Two joints of a manipulator each need a plate that holds a brake cylinder over a disc. It is welded to a round housing of 120 mm diameter, with its underside 27 mm over the disc. The cylinder is 114 mm square, centred 160 mm from the housing's axis, and bolted with four M10 on a 94 mm square. A guide tube of 60 mm passes through under it. Two ribs, 8 mm thick and 42 long, will be welded on top at 22° either side of the centre line. The brake pushes the plate up with 5.2 kN and drags it sideways with 2.1 kN, some two million times. At one joint a 50 mm buffer at 165 mm radius strikes the plate's side; at the other the plate passes fixed buffers that begin at 235 mm radius. 300 a year.

The plate is a short cantilever under a repeated push, so stress at its root and at the ribs' ends decides. I use S355, 15 mm thick. The ribs end 95 mm out along the centre line, where 5.2 kN x 65 mm = 340 N m on a 123 x 15 section gives 74 MPa. Right in front of the housing, without ribs, it would be about 120.

The outline is laser-cut. Its root is a 120 mm arc that fits the housing, 104 mm wide, and widens to 124 mm, 5 mm beyond the cylinder on each side. From 98 mm outward the sides run straight and parallel, so the buffer meets a flat edge. The outer corners are rounded to 10 mm and stay within 229 mm of the axis, clear of the fixed buffers.

A 60.3 mm hole takes the guide for welding, and four 11 mm holes take the bolts.

The part in CadQuery (millimetres):

```python
"""Brake plate."""

from math import sqrt
import cadquery as cq

CLEAR = {4: 4.5, 5: 5.5, 6: 6.6, 8: 9, 10: 11, 12: 13.5, 16: 17.5, 20: 21}
WELD_PLAY = 0.3
BRAKE_SCREWS = 94
GUIDE_D = 60
SWIVEL_BRAKE_R, BRAKE_PLATE_WIDE, BRAKE_PLATE_ROOT, BRAKE_PLATE_T = 160, 124, 104, 15
SWIVEL_D = 120

root_r = SWIVEL_D / 2
root_wide = BRAKE_PLATE_ROOT
t = BRAKE_PLATE_T
centre = SWIVEL_BRAKE_R

tip, half = centre + BRAKE_PLATE_WIDE / 2, BRAKE_PLATE_WIDE / 2
root = sqrt(root_r ** 2 - (root_wide / 2) ** 2)
knee = centre - half

plate = (
    cq.Workplane("XY")
    .moveTo(root, -root_wide / 2)
    .lineTo(knee, -half)
    .lineTo(tip, -half)
    .lineTo(tip, half)
    .lineTo(knee, half)
    .lineTo(root, root_wide / 2)
    .threePointArc((root_r, 0), (root, -root_wide / 2))
    .close()
    .extrude(t)
    .edges("|Z and >X")
    .fillet(10)
    .faces(">Z")
    .workplane(origin=(centre, 0, 0))
    .hole(GUIDE_D + WELD_PLAY)
    .faces(">Z")
    .workplane(origin=(centre, 0, 0))
    .rarray(BRAKE_SCREWS, BRAKE_SCREWS, 2, 2)
    .hole(CLEAR[10])
)

result = plate
```
